Each drive wheel of a 54 kg combat robot needs a support that hangs from the frame and carries both the wheel's bearings and its gearmotor. Two are needed a year.

Take the axle's centre as datum. The frame's bottom rail is a 20 mm square steel tube with its underside 130 mm above; the support lies against the rail's inner face.

The bearing housing has a 48 mm spigot on the axle line and four M6 screws at 56 mm along by 28 mm high. The gearmotor's 12.7 mm shaft is 90.3 mm above the axle, with four M6 screws at 84 by 44 mm around it. The gearmotor must shift 3 mm in height to tension the chain between them.

The tyre's middle is 58 mm outboard of the rail's inner face, and it touches the floor 100 mm below the axle. It brings 270 N upward and, in a shove, 500 N sideways.

A sideways shove bends this plate about its weak axis, and that settles both thickness and steel. At the gearmotor's shaft hole, 190 mm above the floor, the moment is 500 × 0.19 + 270 × 0.06 = 111 N m. The plate is 112 mm wide there, less a 24 mm hole. At 5 mm thick its section modulus is 88 × 25/6 = 367 mm³, giving about 300 MPa. S235 would yield; S355 holds.

Everything lies in one plane, so a flat laser-cut plate does the whole job. A 48.3 mm hole centres the bearing housing. The gearmotor's four screw holes are slots with 3 mm of travel, and the 24 mm hole leaves its shaft clear throughout.

The plate laps the rail by 15 mm and stops 5 mm below its top, which leaves a land for the weld. Below the axle it tapers to a 50 mm toe, where there is little left to carry.

CAD program (FreeCAD, mm):

```python
"""Hanger, drawn lying flat: the origin is on the axle's line, x runs along the rail and y is up."""

import FreeCAD as App
import Part
from FreeCAD import Vector

M6_CLEAR = 6.6
TUBE = 20
FRAME_LOW = 130
HANGER_T = 5
HANGER_W = 112
HANGER_TOE_W = 50
HANGER_DROP = 38
DRIVE_Z = 90.3  # the gearmotor's shaft above the axle, for a chain of 36 pitches
GEARMOTOR_BOLTS = (84, 44)
GEARMOTOR_HOLE = 24
CHAIN_TAKE_UP = 3  # the gearmotor slides in slots to set its chain
HOUSING_SPIGOT = 48
HOUSING_BOLTS = (56, 28)
SIDES = (-1, 1)


def grid(pitch_x, pitch_y):
    return [(i * pitch_x / 2, j * pitch_y / 2) for i in SIDES for j in SIDES]


GEARMOTOR_SCREWS = [(x, DRIVE_Z + y) for x, y in grid(*GEARMOTOR_BOLTS)]


def hole(x, y, r):
    return Part.makeCylinder(r, HANGER_T, Vector(x, y, 0))


def slot(x, y, travel, width):
    """An upright slot, its end centres travel apart."""
    r = width / 2
    low, high = y - travel / 2, y + travel / 2
    wire = Part.Wire([
        Part.LineSegment(Vector(x + r, low, 0), Vector(x + r, high, 0)).toShape(),
        Part.Arc(Vector(x + r, high, 0), Vector(x, high + r, 0), Vector(x - r, high, 0)).toShape(),
        Part.LineSegment(Vector(x - r, high, 0), Vector(x - r, low, 0)).toShape(),
        Part.Arc(Vector(x - r, low, 0), Vector(x, low - r, 0), Vector(x + r, low, 0)).toShape(),
    ])
    return Part.Face(wire).extrude(Vector(0, 0, HANGER_T))


top = FRAME_LOW + TUBE - 5  # leaves a land for the weld
side = [(HANGER_TOE_W / 2, -HANGER_DROP), (HANGER_W / 2, 0), (HANGER_W / 2, top)]
points = [Vector(x, y, 0) for x, y in side + [(-x, y) for x, y in side[::-1]]]
hanger = Part.Face(Part.makePolygon(points + points[:1])).extrude(Vector(0, 0, HANGER_T))
corners = [e for e in hanger.Edges if e.BoundBox.ZLength > HANGER_T / 2]
hanger = hanger.makeFillet(8, corners)

holes = [hole(0, 0, HOUSING_SPIGOT / 2 + 0.15)]
holes += [hole(x, y, M6_CLEAR / 2) for x, y in grid(*HOUSING_BOLTS)]
holes += [slot(x, y, CHAIN_TAKE_UP, M6_CLEAR) for x, y in GEARMOTOR_SCREWS]
holes.append(hole(0, DRIVE_Z, GEARMOTOR_HOLE / 2))
hanger = hanger.cut(holes)

result = hanger
Part.show(result)
```
